- Seats an ultrasonic sender in its holder under water, on one axis with it.
- Holder: an anodised aluminium arm, 12 thick, with a 25 mm bore.
- Sender: a stainless case of 19 mm diameter, with a 33 mm shoulder behind. It is pushed in from the back.
- Datum: the bore's axis, on the arm's front face.
- A nylon M4 clamp screw comes radially through the arm, 6 behind the front face, and must press on the case itself.
- The two metals should not touch in the bath.
- Load: the sender's weight, under 1 N, and a light pull from its cable.
- Volume: one a year; the sender is taken out by hand.

The brief wants a 19 mm case centred in a 25 mm bore, with the two metals kept apart. A plastic sleeve does both. Acetal is chosen because it takes up little water and so holds its size; one piece is turned from rod.

The bore is 19.1 and the body 24.9, so each fit has 0.05 mm a side. The sender slides out by hand and still sits within about 0.1 mm of the axis. The wall is 2.9 mm.

The body is as long as the arm is thick, 12 mm. Behind it a flange, 33 across and 2 thick, lies between the sender's shoulder and the arm. It keeps steel off aluminium there too, and sets how far the sender goes in.

One wall has a 4.5 mm cross hole at 6 mm. The clamp screw passes through it to the case, and it also stops the sleeve from turning or coming out with the sender. A 0.5 mm chamfer leads the front end in.

The model, in CadQuery:

```python
"""Probe sleeve."""

import cadquery as cq

CLEARANCE = {2.5: 2.9, 3: 3.4, 4: 4.5, 5: 5.5, 6: 6.6, 8: 9.0}
LEAD_IN = 0.5
FIT = 0.05
ARM_T = 12
PROBE_D = 19
PROBE_SEAT = 25
PROBE_BODY_D = 33
PROBE_SLEEVE_T = 2

PROBE_SLEEVE_OUTLINE = [(PROBE_D / 2 + FIT, 0), (PROBE_SEAT / 2 - FIT - LEAD_IN, 0), (PROBE_SEAT / 2 - FIT, LEAD_IN), (PROBE_SEAT / 2 - FIT, ARM_T),
                        (PROBE_BODY_D / 2, ARM_T), (PROBE_BODY_D / 2, ARM_T + PROBE_SLEEVE_T), (PROBE_D / 2 + FIT, ARM_T + PROBE_SLEEVE_T)]

hole = (
    cq.Workplane("XZ", origin=(0, PROBE_SEAT / 2, ARM_T / 2))
    .circle(CLEARANCE[4] / 2)
    .extrude((PROBE_SEAT - PROBE_D) / 2 + 0.5)
)

result = (
    cq.Workplane("XZ")
    .polyline(PROBE_SLEEVE_OUTLINE)
    .close()
    .revolve(360, (0, 0, 0), (0, 1, 0))
    .cut(hole)
)
```
